- Finger grip on top of a 325 g inside caliper, turned and tilted between finger and thumb.
- It stands on the crown of a round spring band. The band's outer radius is 17 mm fitted and a little under 16 mm when relaxed.
- Datum: the top of the crown, on the grip's axis.
- An M3 × 12 set screw joins them. 5.5 mm of it goes up into the grip; the rest passes down through the band to a lock nut.
- Holding the caliper level puts about 730 N mm on the joint. The grip must not rock.
- The storage drawer leaves 90 mm above the crown.
- Oily hands; 2,000 pieces yearly.

Oily fingers need a rough grip, and the joint needs a steady foot. The stem is turned from free-cutting steel, knurled, tapped and blackened. It is 6.5 mm in diameter and about 22 mm long, with 14 rows of diamonds 0.25 mm deep over the upper 15 mm.

The foot is milled to a 15 mm radius, tighter than the band even when relaxed. The stem therefore stands on its rim, not on its middle. Along the band it bears 3.25 mm from the axis, so 730 N mm needs about 225 N of clamping, which an M3 screw can give. Across the band the rim must first be drawn down about 0.04 mm, so that direction needs a test.

The thread is 6.5 mm deep and the drilling 8 mm, so the screw's 5.5 mm stays clear of the tap's run-out. With a separate set screw, the cutter can pass straight across the foot.

CAD program (FreeCAD, mm):

```python
"""Stem."""

from math import radians, sqrt, tan

import FreeCAD as App
import Part
from FreeCAD import Vector

OVERALL = 550
REACH = 495  # pivot to tip
EDGE = 0.3  # chamfer on turned pieces
NOTCH = (7.6, 2.2)  # out and up from the pivot to the notch in the caliper's leg where the band's end rests
BOW_D = 34
BOW_T = 1.5
STEM_D, GRIP_L = 6.5, 15
DIAMONDS, DIAMOND_ROWS, DIAMOND_W, DIAMOND_DEPTH = 12, 14, 1.8, 0.25  # knurl of the grip
SADDLE_R = 15  # a little tighter than the relaxed band, so the stem stands on its rim and can't rock along the band
STUD_D = 3
STUD_PITCH = 0.5
STEM_TAP = 6.5
STEM_DRILL = 8
DRILL_POINT = 118
BOW_INNER = BOW_D / 2 - BOW_T
BOW_Z = REACH + NOTCH[1] + sqrt(BOW_INNER**2 - NOTCH[0] ** 2)
SADDLE_SAG = SADDLE_R - sqrt(SADDLE_R**2 - (STEM_D / 2) ** 2)
STEM_Z = BOW_Z + sqrt(BOW_D**2 - STEM_D**2) / 2 + SADDLE_SAG
STEM_L = OVERALL - STEM_Z

ORIGIN = Vector(0, 0, 0)
X_AXIS = Vector(1, 0, 0)
Z_AXIS = Vector(0, 0, 1)


def tapped_hole(d, pitch, tap, drill):
    """A blind threaded hole from below, with its depths measured up from z = 0."""
    r = (d - pitch) / 2
    thread = Part.makeCylinder(d / 2, d + tap, Vector(0, 0, -d))
    core = Part.makeCylinder(r, drill)
    point = Part.makeCone(r, 0, r / tan(radians(DRILL_POINT / 2)), Vector(0, 0, drill))
    return thread.fuse(core).fuse(point)


def diamond_outline(x, w):
    """A square standing on its corner, w from corner to corner, across the x axis."""
    h = w / 2
    return Part.makePolygon([Vector(x, h, 0), Vector(x, 0, h), Vector(x, -h, 0), Vector(x, 0, -h), Vector(x, h, 0)])


# a pyramid with 45 degree flanks, its blunt tip towards the axis
diamond = Part.makeLoft(
    [
        diamond_outline(-DIAMOND_DEPTH, DIAMOND_W - 4 * DIAMOND_DEPTH * sqrt(2)),
        diamond_outline(DIAMOND_DEPTH, DIAMOND_W),
    ],
    True,  # solid
    True,  # ruled
)

stem = Part.makeCylinder(STEM_D / 2, STEM_L + 1, Vector(0, 0, -1))
stem = stem.makeChamfer(EDGE, [e for e in stem.Edges if e.BoundBox.ZMin > STEM_L - EDGE])
saddle = Part.makeCylinder(SADDLE_R, 2 * STEM_D, Vector(0, 0, -STEM_D))
saddle = saddle.rotated(ORIGIN, X_AXIS, 90).translated(Vector(0, 0, -SADDLE_R))
stem = stem.cut(saddle)
stem = stem.cut(tapped_hole(STUD_D, STUD_PITCH, STEM_TAP, STEM_DRILL))

step = GRIP_L / (DIAMOND_ROWS + 1)
diamonds = []
for row in range(DIAMOND_ROWS):
    first = diamond.translated(Vector(STEM_D / 2, 0, STEM_L - step * (row + 1)))
    for i in range(DIAMONDS):
        angle = 90 / DIAMONDS + row * 180 / DIAMONDS + i * 360 / DIAMONDS
        diamonds.append(first.rotated(ORIGIN, Z_AXIS, angle))
stem = stem.cut(diamonds)

result = stem
Part.show(result)
```
